The lid of a drone's outer-rotor motor turns with the magnets and carries the propeller. Heights count from the motor's mounting face.

- Steel ring under the rim: 85.4 mm bore, 88 mm outside, top at 31.5. Its magnets end at 26.5.
- Shaft: 13.01 mm seat; its 16 mm head lies on top of the lid, at 40.
- Upper bearing: its inner ring, 12 to 15.8 mm across, ends at 26.5 and must be clamped by the lid.
- Coils turn nowhere but reach up to 29.5, out to 76 mm diameter.
- Propeller: seat at 40, four M3 screws on a 23 mm circle, reaching 5.3 mm into the lid.
- Loads: 159 N upward, 6 N m, 4,200 rpm.
- Warm air must get out near the rim.
- 7,200 a year, outdoors.

Propeller screws and shaft head both act on the central boss, so the thrust stays there. The disc round it carries only the torque and the ring, and can be thin: 2.6 mm at the rim and 3.2 mm at the boss. It is 6061, turned from a sawn blank.

A pocket turned from below clears the coils by 5 mm. It leaves a 15 mm collar round the shaft, which reaches down to the bearing's inner ring. The 12.98 mm bore presses on the shaft.

An unbroken spigot, 85.48 mm across and 5 mm deep, presses into the steel ring and ends at the magnets. Vents cut through it would weaken that grip, so the 16 vents lie above it, cut in from the rim by a 14 mm cutter. The four M3 threads go through 5.5 mm of boss. Anodising, with fits masked, protects the rest.

The part in CadQuery (millimetres):

```python
"""Bell lid."""

import cadquery as cq

LEAD_IN, EDGE_BREAK = 0.5, 0.3
STATOR_Z = 8.5
STATOR_H = 18
BASE_H = STATOR_Z + STATOR_H
MAGNET_BORE = 82
BELL_D, RING_BORE, RING_Z, RING_H = 88, 85.4, 6.5, 25
LID_Z = RING_Z + RING_H
LID_RIM_H, LID_CONE_H = 5.6, 6.2
LID_SPIGOT_D = RING_BORE + 0.08     # an unbroken spigot, pressed and bonded; it reaches down to the magnets, which stop on it
VENTS, VENT_Z, VENT_H, VENT_CUTTER, VENT_REACH = 16, LID_Z - EDGE_BREAK, 3, 14, 39.3
HUB_Z, HUB_BOSS_D, HUB_PCD = 40, 32, 23
SHAFT_COLLAR_D = 15
LID_BORE = 12.98


def profile(*points):
    """Half section of a round piece, as (diameter, z)."""
    return cq.Workplane("XZ").polyline([(d / 2, z) for d, z in points]).close()


c, ceiling, crown = LEAD_IN, LID_Z + VENT_H, LID_Z + LID_CONE_H
lid = profile(
    (LID_BORE, BASE_H), (SHAFT_COLLAR_D, BASE_H), (SHAFT_COLLAR_D, ceiling), (MAGNET_BORE, ceiling), (MAGNET_BORE, BASE_H), (LID_SPIGOT_D - 2 * EDGE_BREAK, BASE_H),
    (LID_SPIGOT_D, BASE_H + EDGE_BREAK), (LID_SPIGOT_D, LID_Z), (BELL_D, LID_Z), (BELL_D, LID_Z + LID_RIM_H - 1), (BELL_D - 2, LID_Z + LID_RIM_H),
    (HUB_BOSS_D, crown), (HUB_BOSS_D, HUB_Z - c), (HUB_BOSS_D - 2 * c, HUB_Z), (LID_BORE + 2 * c, HUB_Z), (LID_BORE, HUB_Z - c),
).revolve(360, (0, 0, 0), (0, 1, 0))

# vents above the spigot
vents = (
    cq.Workplane("XY", origin=(0, 0, VENT_Z))
    .polarArray(VENT_REACH + VENT_CUTTER / 2, 0, 360, VENTS)
    .circle(VENT_CUTTER / 2)
    .extrude(VENT_H)
)
lid = lid.cut(vents)

# M3
screws = (
    cq.Workplane("XY", origin=(0, 0, HUB_Z))
    .polarArray(HUB_PCD / 2, 0, 360, 4)
    .circle(3 / 2)
    .extrude(ceiling - HUB_Z)
)
lid = lid.cut(screws)

result = lid
```
